This propeller turns clockwise, seen from above, on a small ducted quadcopter that uses two of them, so 200,000 a year. It sits on a plain 1.0 mm motor shaft. Taking the shaft's tip as datum, the motor pod's top is 4.85 mm below it and the guard ring's crown 2.35 mm above; the ring's bore is 47.5 mm. In hover it must lift 0.23 N at about 31,000 rpm, and 0.34 N at 38,000 rpm, with no more than 1.45 mN·m from the motor. It will hit curtains and fingers, users replace it themselves, and it must be told at a glance from the anticlockwise one.

Polypropylene bends in a knock and springs back, and moulding repeats the blade shape exactly. Two blades reach 22.4 mm from the axis, which leaves 1.4 mm to the ring.

The twist follows from the airflow. Air passes the disc at √(0.23 / (2 x 1.2 x 0.00156)) = 7.8 m/s. At 17.5 mm radius the blade moves at 57 m/s, so the air meets it at 8°. A pitch of 13.5° there leaves between 5° and 6° to make lift. The pitch rises to nearly 40° at the hub.

Blades are 0.8 mm thick over their outer half and taper to 0.3 mm edges, which still fill. The 0.99 mm bore has three flats that crush 0.05 mm each on the shaft. It ends on the shaft's tip, so the hub always stands 1.2 mm clear of the pod. The gate is on the axis, for balance, and a raised dot on each blade marks the hand.

CAD program (CadQuery, mm):

```python
"""Propeller CW. It turns about z, which is up; z = 0 is the ground the craft stands on, and the shaft's tip is at z = 27.25."""

from math import cos, radians, tan
import cadquery as cq

POD_TOP_Z = 22.4
SHAFT_OUT = 6
MOTOR_TOP_Z = POD_TOP_Z - 1.15
HUB_D, HUB_Z, BLADE_Z, GATE_D, GATE_RING_D = 3.7, (23.6, 28.5), 26.1, 0.8, 1.7
MARK_D, MARK_H, MARK_R = 1, 0.25, 3.6  # a dot on each clockwise blade and on its pod
PROP_BORE, PROP_FLATS = 0.99, 0.9  # three flats crush on the 1 mm shaft
BLADE = [(1.0, 2.2, 40, 1.3), (3.5, 3.8, 36, 1.1), (7.5, 6.2, 28, 0.85), (12.5, 7.6, 19, 0.8), (17.5, 7.1, 13.5, 0.8), (20.5, 6.0, 11.5, 0.8),
         (21.8, 5.1, 11, 0.8), (22.3, 4.0, 10.5, 0.8)]
BLADE_CAMBER, BLADE_EDGE = 0.04, 0.3  # blades and their edges are thick enough to fill
BLADE_SECTION = [(1, 0), (0.8, 0.7), (0.5, 0.97)]  # share of the half width, share of the thickness that is added to the edge's


def turned(corners):
    """A profile in (r, z), turned about z."""
    return cq.Workplane("XZ").polyline(corners).close().revolve(360, (0, 0, 0), (0, 1, 0))


def blade_section(row, hand):
    """A cambered plate that tapers to both edges."""
    r, width, twist, thickness = row
    rise = width * tan(radians(twist))
    stations = [*((-s, share) for s, share in BLADE_SECTION), (0, 1), *reversed(BLADE_SECTION)]
    top, under = [], []
    for s, share in stations:
        y = hand * s * width / 2
        z = BLADE_Z + s * rise / 2 + BLADE_CAMBER * width * (1 - s ** 2)
        half = (BLADE_EDGE + share * (thickness - BLADE_EDGE)) / 2 / cos(radians(twist))
        top.append(cq.Vector(r, y, z + half))
        under.append(cq.Vector(r, y, z - half))
    return cq.Wire.assembleEdges([
        cq.Edge.makeSpline(top),
        cq.Edge.makeLine(top[-1], under[-1]),
        cq.Edge.makeSpline(under),
        cq.Edge.makeLine(under[0], top[0]),
    ])


def gate_ring():
    """The gate's scar lies on the axis, inside a ring sunk in the top of the hub."""
    top = HUB_Z[1]
    return turned([(GATE_D / 2, top), (GATE_D / 2 + 0.05, top - 0.15), (GATE_RING_D / 2 - 0.05, top - 0.15), (GATE_RING_D / 2, top)])


hand = -1

blade = cq.Workplane(obj=cq.Solid.makeLoft([blade_section(row, hand) for row in BLADE]))

hub = (
    turned([(0, HUB_Z[0]), (HUB_D / 2 - 0.05, HUB_Z[0]), (HUB_D / 2, BLADE_Z), (HUB_D / 2 - 0.04, HUB_Z[1]), (0, HUB_Z[1])])
    .faces(">Z").edges().fillet(0.7)
)

# The bore ends on the shaft's tip, which keeps the hub clear of the pod
bore_depth = MOTOR_TOP_Z + SHAFT_OUT - HUB_Z[0]
bore_plane = cq.Workplane("XY", origin=(0, 0, HUB_Z[0]))
bore = (
    bore_plane.circle(PROP_BORE / 2).extrude(bore_depth)
    .intersect(bore_plane.polygon(3, PROP_FLATS / cos(radians(60))).extrude(bore_depth))
)
entry_r = (PROP_BORE + 0.6) / 2
entry = turned([(0, HUB_Z[0]), (entry_r, HUB_Z[0]), (entry_r - 0.5, HUB_Z[0] + 0.5), (0, HUB_Z[0] + 0.5)])

marks = (
    cq.Workplane("XY", origin=(0, 0, BLADE_Z))
    .pushPoints([(MARK_R, 0), (-MARK_R, 0)])
    .circle(MARK_D / 2)
    .extrude(1.1 + MARK_H)
)

result = (
    hub
    .union(blade)
    .union(blade.rotate((0, 0, 0), (0, 0, 1), 180))
    .cut(bore)
    .cut(entry)
    .cut(gate_ring())
    .union(marks)
)
```
